Design the enclosure for a servo motor that hangs under a welding robot's elbow, exposed to spatter, dust and splashes, for 1,500 robots a year. The datum is the motor's axis on the underside of its mounting plate, with x toward a neighbouring motor whose edge is at x = 45 mm: the hanging motor is 60 mm square and 126 mm long, with a 21 mm plug leaving the middle of its lower end. The plate spans x from -62 to 43 and y from -78 to 43 mm, with an ear to y = 52 at its -x end; it has M4 tapped holes for this part at (-52, -71), (30, -71) and (-52, 45), and its own screw heads, 7 mm across and 4 high, at (-34, -54), (32, -52), (34, 6) and (-36, 16).

A deep box with one open end suits injection moulding, and PC-ABS takes knocks under the elbow. The wall is 2.5 mm.

The box is 134 mm deep, which leaves 5.5 mm below the motor. At the plate it is 101 x 103 mm, wide enough to take in all four screw heads. On the side of the neighbouring motor the wall passes the nearest head by about 1 mm and still stands 4 mm clear of that motor. The far side slopes in toward the floor, which measures 73 x 97 mm. All sides narrow downward by at least 1 degree, so the core draws out toward the plate.

A 3 mm flange follows the plate's outline and takes the three M4 screws outside the box, where a key reaches them from below. A small tab on the flange's edge stands 5 mm up beside the plate. The flange is bedded on the plate in a 2 mm bead of sealant that doesn't harden, laid all round the box's mouth, inside the three screw holes. On a dry flange dust and splashes could get in at the corner at (43, 43), which is 95 mm from the nearest screw; that corner is pressed home by hand before the screws are tightened. The bead's land is 4.5 mm wide at its narrowest. The cover still comes off for work on the motor, and gets a fresh bead when it goes back.

The floor has a 28 mm hole round the motor's axis. It leaves room for a rubber grommet that seals on the 21 mm plug.

The part in FreeCAD (millimetres):

```python
"""Motor cover. The brief's datum, the motor's axis on the plate's underside, lies at (-90, 2, 66) here; z points up."""

import math
import FreeCAD as App
import Part
from FreeCAD import Vector

SKIN = 2.5
CLEAR = {3: 3.4, 4: 4.5, 5: 5.5, 6: 6.6, 8: 9, 10: 11, 16: 18}
ELBOW = dict(under=72)
J4_MOTOR = (-90, 2)
J4_PLATE = dict(outline=[(-152, -76, 8), (-47, -76, 8), (-47, 45, 8), (-122, 45, 8), (-131, 54, 8), (-152, 54, 8)], t=6,
                cover=[(-142, -69), (-60, -69), (-142, 47)], floor=-68, way=28, tab=(-80, -66))


def oblong(u0, u1, v0, v1, r):
    return [(u0, v0, r), (u1, v0, r), (u1, v1, r), (u0, v1, r)]


def wire(corners, level, inset=0):
    """The outline of a counterclockwise polygon whose corners (u, v, radius) are rounded, moved inward by the inset."""
    points = [Vector(u, v, level) for u, v, _ in corners]
    arcs = []
    for k, here in enumerate(points):
        come = (here - points[k - 1]).normalize()
        go = (points[(k + 1) % len(points)] - here).normalize()
        r = math.copysign(corners[k][2], come.cross(go).z)
        first, last = Vector(-come.y, come.x, 0), Vector(-go.y, go.x, 0)
        centre = here + (first + last) * (r / (1 + come.dot(go)))
        middle = (first + last).normalize()
        arcs.append([centre - way * (r - inset) for way in (first, middle, last)])
    edges = []
    for arc, following in zip(arcs, [*arcs[1:], arcs[0]]):
        edges += [Part.Arc(*arc).toShape(), Part.LineSegment(arc[2], following[0]).toShape()]
    return Part.Wire(edges)


def lofted(sections, edge):
    """A solid down through sections (level, outline), with a radius on the edges of its lower end."""
    solid = Part.makeLoft([wire(outline, level) for level, outline in sections], True, True)
    floor = sections[-1][0]
    return solid.makeFillet(edge, [e for e in solid.Edges if e.BoundBox.ZMax < floor + 0.1])


def prism(outline, start, end, draft):
    """An outline extruded from start to end, which narrows by the draft."""
    by = abs(end - start) * math.tan(math.radians(draft))
    return Part.makeLoft([wire(outline, start), wire(outline, end, by)], True, True)


def motor_cover_forms():
    """Its flange is bedded on the motor plate in a sealant that doesn't harden, inside the screw holes."""
    rim = ELBOW["under"] - J4_PLATE["t"]
    floor = J4_PLATE["floor"]
    rows = [(rim, -150, -49, -63, 40), (12, -127, -50, -62, 39), (floor, -125, -52, -60, 37)]
    outside = [(z, oblong(x0, x1, y0, y1, 8)) for z, x0, x1, y0, y1 in rows]
    levels = [rim + 1, 12, floor + SKIN]
    inside = [(z, oblong(x0 + SKIN, x1 - SKIN, y0 + SKIN, y1 - SKIN, 8 - SKIN))
              for z, (_, x0, x1, y0, y1) in zip(levels, rows)]

    edge = J4_PLATE["outline"][0][1]
    tab = [prism(oblong(*J4_PLATE["tab"], edge - 3, y, 1), rim, z, 3)
           for y, z in ((edge + 3, rim - 3), (edge - 0.3, rim + 5))]  # it reaches over the motor plate's edge
    flange = prism(J4_PLATE["outline"], rim, rim - 3, 3)
    form = lofted(outside, 5).multiFuse([flange, *tab]).removeSplitter()

    plug_way = Part.makeCylinder(J4_PLATE["way"] / 2, SKIN + 2, Vector(*J4_MOTOR, floor - 1))
    holes = [Part.makeCylinder(CLEAR[4] / 2, 4.5, Vector(x, y, rim - 3.5)) for x, y in J4_PLATE["cover"]]
    room = lofted(inside, 2.5).multiFuse([plug_way, *holes])
    return form, room


form, room = motor_cover_forms()
result = form.cut(room).removeSplitter()
Part.show(result)
```
